Fixed front shell of a 690 V fuse switch. It closes the base, shields the contacts and guides a fuse carrier. Datum: board face (depth d), lower end (z), middle (x); mm.

- Contacts 8 high (z), reaching 25 ahead of their feet: x ±11.75, z 21.25 and 86.75, feet d 28.3; x 0, z 97.25 and 162.75, feet d 14.
- Blades 6 thick enter along d. With the carrier out, a 12 mm ball must touch no contact.
- Arc chutes 15.4 wide surround the contacts at z 21.25 and 162.75, to 34 ahead of the feet; their gas needs a way out.
- Carrier tongues run along d at x ±16, z 97 to 106.8. Two more, 1.2 thick at d 30, reach back to d 25 at x 0, z 18.5 to 41.5 and 69 to 87.8.
- Terminals at x ±15.3, z 37.8 and x 0, z 60: M6 screws, front ends at d 29.7, stay captive and are turned by a key from the front; their frames, 13.6 wide and 12 high (z), rise to d 29.3.
- Handle journals, 9 across, beyond x ±15.5, turn at d 22.5, z 63. Only when open are they 6.3 high (z 58.5 to 64.8), and then they leave forwards.
- Base: 2.9 tapping screws from behind at d 5 (x ±14, z 122; x 12.3, z 51.5); rear-facing ledges at d 16.1, edges x ±6 and ±21.45.
- 40,000 a year.

Six live contacts, arc heat and snap ledges point to one injection moulding in flame-retardant PA6-GF30, with side slides for the gas vents.

A hood stands over each contact. Its slot is 6.8 mm wide at the front, 0.4 mm clear of the blade on each side, so a 12 mm ball stays out. Draft narrows the slot inward and leaves only 0.1 to 0.2 mm a side at the rear edge of a seated blade. A funnel adds 0.9 mm a side at the mouth to catch a blade that arrives off-line. The hoods over the chutes are wider and open sideways behind the plates for the gas.

Ribs 10 mm apart guide the carrier's tongues. The front halves of the journal bearings have gates 6.8 mm high, which pass the journal only when it is turned to its 6.3 mm height.

Four legs, 1.2 mm thick, hook under the base's ledges. They bend 0.8 mm over 12.9 mm, about 0.9 % strain, which this material takes. Three bosses with 2.4 mm holes receive the tapping screws.

The model, in CadQuery:

```python
"""Housing. A depth d runs forward from the board's face, along -Y."""

from math import copysign, radians, tan
import cadquery as cq

WIDTH = 49.5
HALF = WIDTH / 2
WALL, PLAY, DRAFT = 1.5, 0.2, 0.5
LEAN = tan(radians(DRAFT))
FRONT = cq.Plane.named("XZ")
SIDE = cq.Plane(origin=(0, 0, 0), xDir=(0, -1, 0), normal=(-1, 0, 0))
FUSE_X, LOWER_Z, UPPER_Z, LOWER_BLADE, UPPER_BLADE = 11.75, 54, 130, 38.3, 24
FUSES = [(-FUSE_X, LOWER_Z, LOWER_BLADE), (0, UPPER_Z, UPPER_BLADE), (FUSE_X, LOWER_Z, LOWER_BLADE)]
CLIPS_APART, BODY_ROOM, BLADE_ROOM, BLADE_SLOT, HOOD_RISE, FUNNEL = 57.5, 54.6, 80.8, 6.8, 17, 0.9
FLANK, TOP_Z, TOP_R, WAIST_Z, RIM_D, CHEEK_Z = 19.2, 173.5, 5, (LOWER_Z + UPPER_Z) / 2, 56.5, 56
BARRIER_TONGUES = [(18.5, 41.5), (69, 87.8)]  # they pass through the deck beside the fuses' end plates
SHIELD_D, SHIELD_Z, WAIST_WALL = 74.5, (88.1, 96), 1.7  # the wall between the phases at the waist
GUIDE_X = 14.9
GUIDE_Z = (96.9, 106.9)
GUIDE_D = 69
GUIDE_FLANGE = 6.5
LAP_X = (22.25, 24.05)
FLUTE_PITCH = 2.3
UPPER_VENTS = (25.3, 12, (108.5, 155.5), (117, 147))
GAS_VENT_D = [21 + 3.45 * i for i in range(10)]
PIVOT = (22.5, 63)
CHEEK = (17.85, 19.3)
BEARING_Z = 69.3
JOURNAL, JOURNAL_FLAT, JOURNAL_END = 9, 1.8, 15.5
TRACK_T = 3
SIDE_T = 4
JAW_W = 8
JAW_DROP = 10
PAD = 10
MID, HIGH = UPPER_BLADE - JAW_DROP, LOWER_BLADE - JAW_DROP
UPPER_DECK, LOWER_DECK = MID + 0.1, HIGH + 0.3
JAW_OUT = (CLIPS_APART + JAW_W) / 2
JAWS = [(x, z + s * JAW_OUT, d - JAW_DROP) for x, z, d in FUSES for s in (1, -1)]
CHUTES = [(*JAWS[1], -1), (*JAWS[2], 1), (*JAWS[5], -1)]
CHUTE_TOP = 34
CHUTE_WALL = 1
PLATE_W = 13.4
CHUTE_X = (PLATE_W + CHUTE_WALL) / 2
PITCH = 4.5
BOARD_Z = 94.5
BAR_CENTRES = 42
PLUGS = [(-3 * PITCH, BOARD_Z - BAR_CENTRES), (0, BOARD_Z + BAR_CENTRES), (3 * PITCH, BOARD_Z)]
BUTTON_D = 11.7
TERMINAL_X, TERMINAL_Z, MIDDLE_Z, CABLE_D = 15.3, 37.8, 60, 16.1
TERMINALS = [(-TERMINAL_X, TERMINAL_Z), (0, MIDDLE_Z), (TERMINAL_X, TERMINAL_Z)]
FRAME_W = 13.6
FRAME_L = 12
FRAME_T = 1.6
MOUTH = 10.3
SKIN = 0.8
FLOOR_D = SKIN + FRAME_T
SCREW = 6
TAIL_D = FLOOR_D + MOUTH + TRACK_T / 2
FIXINGS, FIXING_SEAT = [(-14, 122, UPPER_DECK), (14, 122, UPPER_DECK), (12.3, 51.5, LOWER_DECK)], (3, 5)
INNER_SNAP_Z, OUTER_SNAP_Z, SNAP_T, SNAP_BARB, SNAP_D = (31, 43), (20, 24), 1.2, 0.8, CABLE_D - 0.4
SNAPS = [(6, INNER_SNAP_Z), (LAP_X[0] - SNAP_BARB, OUTER_SNAP_Z)]


def mirrored(half):
    """A symmetric run of points from its right half."""
    return [(-u, v) for u, v in half[::-1]] + half


def rect(u0, u1, v0, v1):
    return [(u0, v0), (u1, v0), (u1, v1), (u0, v1)]


def about(u, v, wide, high):
    return rect(u - wide / 2, u + wide / 2, v - high / 2, v + high / 2)


def disc(u, v, across):
    return cq.Workplane("XY").center(u, v).circle(across / 2)


def arch(half, z0, z1, r):
    return (
        cq.Workplane("XY")
        .moveTo(-half, z0)
        .lineTo(half, z0)
        .lineTo(half, z1 - r)
        .tangentArcPoint((half - r, z1), relative=False)
        .lineTo(r - half, z1)
        .tangentArcPoint((-half, z1 - r), relative=False)
        .close()
    )


def frustum(points, height, draft):
    """A solid on the corners (u, v) whose sides all lean inward by the draft."""
    foot = [cq.Vector(u, v, 0) for u, v in points]
    sides = list(zip(foot, foot[1:] + foot[:1]))
    turn = cq.Vector(0, 0, copysign(1, sum(a.cross(b).z for a, b in sides)))
    inward = [turn.cross(b - a).normalized() for a, b in sides]
    inset, rise = height * tan(radians(draft)), cq.Vector(0, 0, height)
    head = [p + (m + n) * (inset / (1 + m.dot(n))) + rise for p, m, n in zip(foot, inward[-1:] + inward, inward)]
    loops = [foot, head] + [[foot[i - 1], foot[i], head[i], head[i - 1]] for i in range(len(foot))]
    faces = [cq.Face.makeFromWires(cq.Wire.makePolygon(loop, close=True)) for loop in loops]
    return cq.Solid.makeSolid(cq.Shell.makeShell(faces))


def pad(outline, start, end, on=FRONT, draft=DRAFT, pair=False):
    """Extrudes an outline from start to end, narrowing by the draft; pair repeats it on the other side."""
    height = abs(end - start)
    if isinstance(outline, list):
        solid = frustum(outline, height, draft)
    else:
        solid = outline.extrude(height, taper=draft).val()
    if end < start:
        solid = solid.mirror("XY")
    body = cq.Workplane(obj=solid.moved(cq.Location(on) * cq.Location((0, 0, start))))
    return body.mirror("YZ", union=True) if pair else body


def flank(x, d):
    """The drafted left flank that lies x from the middle at depth d."""
    return cq.Plane(origin=(-x - d * LEAN, 0, 0), xDir=(LEAN, -1, 0), normal=(-1, -LEAN, 0))


def slots(plane, depths, z0, z1, wide, deep):
    """Upright slots in both flanks."""
    return (
        cq.Workplane(plane)
        .workplane(offset=0.2)
        .pushPoints([(d, (z0 + z1) / 2) for d in depths])
        .slot2D(z1 - z0, wide, 90)
        .extrude(-deep - 0.2)
        .mirror("YZ", union=True)
    )


def vents(body, plane, first, count, fluted, opened):
    """A field of flutes, every second one open over its middle."""
    depths = [first + i * FLUTE_PITCH for i in range(count)]
    return body.cut(slots(plane, depths, *fluted, 1.2, 0.35)).cut(slots(plane, depths[1:12:2], *opened, 1.7, WALL + 0.4))


def bearing():
    """Base and housing each hold half of the handle's bearings"""
    return pad(disc(*PIVOT, JOURNAL + PLAY), JOURNAL_END - 0.3, FLANK + 1, on=SIDE, draft=0, pair=True)


def outward(x, z, s, points):
    """An outline about the fuse or jaw at x, z, drawn upward (s = 1) or downward (s = -1)."""
    return [(x + u, z + s * v) for u, v in points]


def jaw_rooms():
    """The rooms under the six hoods; behind each chute's plates the gas leaves sideways to the vents"""
    near, half, end = -JAW_W / 2 - 0.4, CHUTE_X + 0.95, TOP_Z - 1.3 - JAWS[2][1]
    below, above, z0, z1 = WAIST_Z - WAIST_WALL / 2, WAIST_Z + WAIST_WALL / 2, SHIELD_Z[0] + 1.35, SHIELD_Z[1] - 1.2
    x0, x1, x2, z = 4.9, 8, FLANK - 1, JAWS[0][1] + near
    rooms = pad([(x0, z), (x2, z), (x2, z1), (x1, z1), (x1, below), (x0, below)], UPPER_DECK, RIM_D - WALL, pair=True)
    rooms = rooms.union(
        pad(mirrored([(3.55, z0), (3.55, above), (6.6, above), (6.6, JAWS[3][1] - near)]), UPPER_DECK, UPPER_BLADE + HOOD_RISE)
    )
    for (x, z, d, s), deck in zip(CHUTES[1:], (UPPER_DECK, LOWER_DECK)):
        seat = [(half, near), (half, -near), (CHUTE_X, -near)] if x else [(half, near)]  # the lower chutes' cheeks rest on shoulders
        vent = [(seat[-1][0], end - 3.5), (half + 3, end - 3.5), (half + 3, end + bool(x))]
        room = [*mirrored(seat), *vent, (-CHUTE_X, end + 1)] if x else mirrored(seat + vent)
        rooms = rooms.union(pad(outward(x, z, s, room), deck, d + CHUTE_TOP + 0.1, pair=bool(x)))
    return rooms


def upper_bay():
    return pad(arch(FLANK - 1.65, SHIELD_Z[1], TOP_Z - 1.45, TOP_R - 1.6), RIM_D, UPPER_DECK + WALL)


def boss_core():
    return pad(disc(*FIXINGS[2][:2], 3.8), LOWER_DECK + WALL, UPPER_DECK + WALL)


def blade_slot(body, x, z, d, s, top):
    """Half of a fuse's slot, with a funnel in the hood's roof"""
    w, long = BLADE_SLOT / 2, BLADE_ROOM / 2
    body = body.cut(pad(outward(x, z, s, rect(-w, w, 0, long)), top, d - 1))
    if top != RIM_D:
        long += FUNNEL
    elif not x:
        top = SHIELD_D + 0.3
    return body.cut(pad(outward(x, z, s, rect(-w - FUNNEL, w + FUNNEL, 0, long)), top, top - 1.4, draft=35))


deck, hood, side = LOWER_DECK + WALL, BODY_ROOM / 2, FLANK - (LOWER_DECK - UPPER_DECK) * LEAN
(z0, z1), below, above = SHIELD_Z, WAIST_Z - WAIST_WALL / 2, WAIST_Z + WAIST_WALL / 2
wide, roof = CHUTE_X + 2.3, CHUTE_TOP + 2

housing = (
    pad(arch(FLANK, below - 0.6, TOP_Z, TOP_R), UPPER_DECK, RIM_D)
    .cut(pad(rect(-HALF, HALF, 0, below), UPPER_DECK, LOWER_DECK))
    .cut(upper_bay())
)
housing = vents(housing, flank(FLANK, UPPER_DECK), *UPPER_VENTS)
gas_vents = (
    cq.Workplane(SIDE)
    .workplane(offset=-FLANK)
    .pushPoints([(d, TOP_Z - TOP_R / 2) for d in GAS_VENT_D])
    .slot2D(10.5, 1.6, 90)
    .extrude(3.8, taper=1)
    .mirror("YZ", union=True)
)
housing = housing.cut(gas_vents)

# Deck over the terminals, and a hood over each jaw that keeps a 12 mm ball off it
housing = (
    housing.union(pad(mirrored([(LAP_X[0], 11), (LAP_X[0], CHEEK_Z), (side, CHEEK_Z), (side, WAIST_Z)]), LOWER_DECK, deck))
    .union(pad(rect(FUSE_X - wide, FUSE_X + wide, 11, LOWER_Z - hood), LOWER_DECK, HIGH + roof, pair=True))
    .union(pad(rect(3.4, side, LOWER_Z + hood, WAIST_Z), LOWER_DECK, RIM_D, pair=True))
    .union(pad(rect(-8, 8, WAIST_Z, UPPER_Z - hood), UPPER_DECK, UPPER_BLADE + HOOD_RISE + WALL))
    .union(pad(rect(-wide, wide, UPPER_Z + hood, TOP_Z - 1), UPPER_DECK, MID + roof))
)

# The shield winds round the middle blade's end and stands 10 beyond it when the switch is open
for d in (UPPER_DECK, RIM_D):
    housing = housing.union(pad(rect(-5, 5, z0, WAIST_Z), LOWER_DECK, d))
housing = housing.cut(pad(rect(-5.7, 5.7, above, z1 + 1), RIM_D, UPPER_BLADE + HOOD_RISE + WALL))
shield = mirrored([(5.1, z0 + 0.3), (5.1, below), (7.3, below), (7.3, z1 - WALL), (17, z1 - WALL), (17, z1), (5.7, z1), (5.7, above),
                   (BLADE_SLOT / 2, above), (BLADE_SLOT / 2, z0 + WALL)])
housing = housing.union(pad(shield, RIM_D, SHIELD_D))

# Ribs between which the carrier's tongues run
for x, d in ((FLANK - 1, RIM_D), (FLANK - 1.7, GUIDE_D)):
    for span in ((z1 - 1.2, GUIDE_Z[0]), (GUIDE_Z[1], GUIDE_Z[1] + 2.5)):
        housing = housing.union(pad(rect(GUIDE_X - 1.8, x, *span), UPPER_DECK, d, pair=True))

# The lower ribs are flanged above and below, as they take the hand's force at the open stop
housing = housing.union(
    pad(rect(GUIDE_X - 2.6, GUIDE_X - PLAY, z1 - 1.2, GUIDE_Z[0] + GUIDE_FLANGE), UPPER_DECK, GUIDE_D, pair=True)
).union(pad(rect(FUSE_X + BLADE_SLOT / 2 + FUNNEL, FLANK - 2.1, z0 + 0.3, z1), RIM_D, GUIDE_D, pair=True))

# Bearings, with a gate that passes the flatted journal only when the handle is fully open
gate = rect(JOURNAL_END - 0.3, HALF, PIVOT[1] - JOURNAL / 2 - 0.3, PIVOT[1] + JOURNAL_FLAT + PLAY)
gate_funnel = rect(JOURNAL_END - 1.1, HALF, PIVOT[1] - JOURNAL / 2 - 1.1, PIVOT[1] + JOURNAL_FLAT + 1.1)
housing = (
    housing.union(pad(rect(CHEEK[0], FLANK, BEARING_Z, WAIST_Z - 0.5), LOWER_DECK, UPPER_DECK, pair=True))
    .union(pad(rect(JOURNAL_END - 1.6, FLANK, CHEEK_Z, BEARING_Z + 1), LOWER_DECK, PIVOT[0], pair=True))
    .cut(bearing())
    .cut(pad(gate, deck, PIVOT[0], draft=0, pair=True))
    .cut(pad(gate_funnel, deck, deck - 1.3, draft=35, pair=True))
    .cut(jaw_rooms())
)
for (x, z, d), (_, _, foot, s) in zip(FUSES, CHUTES):
    housing = blade_slot(housing, x, z, d, s, foot + roof)
    housing = blade_slot(housing, x, z, d, -s, RIM_D)
# laps under the base's top wall for creepage
housing = housing.union(pad(rect(-14, 14, TOP_Z - 1.3, TOP_Z - 0.5), UPPER_DECK, BUTTON_D + PLAY, draft=0))

# Fins that guide the middle cable, part the outer poles and hold the tracks down
for span in ((INNER_SNAP_Z[1] + 2, MIDDLE_Z - FRAME_L / 2 - 0.5), (MIDDLE_Z + FRAME_L / 2 + 0.5, z0 + 1)):
    housing = housing.union(pad(rect(3, 4.3, *span), LOWER_DECK, TAIL_D + TRACK_T / 2 + 0.05, pair=True))
for (x, z), d in zip(PLUGS, (LOWER_DECK, UPPER_DECK, UPPER_DECK)):
    housing = housing.union(pad(about(0.8 * x, z + 3.2, WALL, 5), d, WALL + (SIDE_T if x else TRACK_T) + 0.05))
housing = housing.union(pad(about(FUSE_X, LOWER_Z - hood - 0.4, PAD, 1.2), LOWER_DECK, HIGH - 0.1, pair=True))
for span in BARRIER_TONGUES:
    housing = housing.cut(pad(rect(-0.9, 0.9, *span), deck, LOWER_DECK, draft=0))

# A spring leg on either side of each lowest jaw hooks under a ledge of the base and takes the jaw's pull
for x, span in SNAPS:
    leg, barb = x - SNAP_T, x + SNAP_BARB
    hook = [(leg - PLAY, -LOWER_DECK), (leg, 2 - SNAP_D), (x - PLAY, 2 - SNAP_D), (barb, 0.5 - SNAP_D), (barb, -SNAP_D), (x - 0.05, -SNAP_D),
            (x - PLAY, -LOWER_DECK)]
    housing = housing.union(pad(hook, *span, on=cq.Plane.named("XY"), draft=0, pair=True))
    housing = housing.cut(pad(rect(x - PLAY, barb + 0.1, *span), deck, LOWER_DECK, draft=0, pair=True))

# Room for the rising terminal frames; the key holes keep the screws captive
for x, z in TERMINALS:
    housing = housing.cut(pad(about(x, z, FRAME_W + 1, FRAME_L + 0.6), LOWER_DECK, deck - SKIN, draft=0))
    housing = housing.cut(pad(disc(x, z, SCREW + 0.3), deck - SKIN, deck, draft=45))
for x, z, d in FIXINGS:
    housing = housing.union(pad(disc(x, z, 6.4), d, FIXING_SEAT[1]))
    housing = housing.cut(pad(disc(x, z, 2.4), FIXING_SEAT[1], UPPER_DECK))
housing = housing.cut(boss_core())

result = housing
```
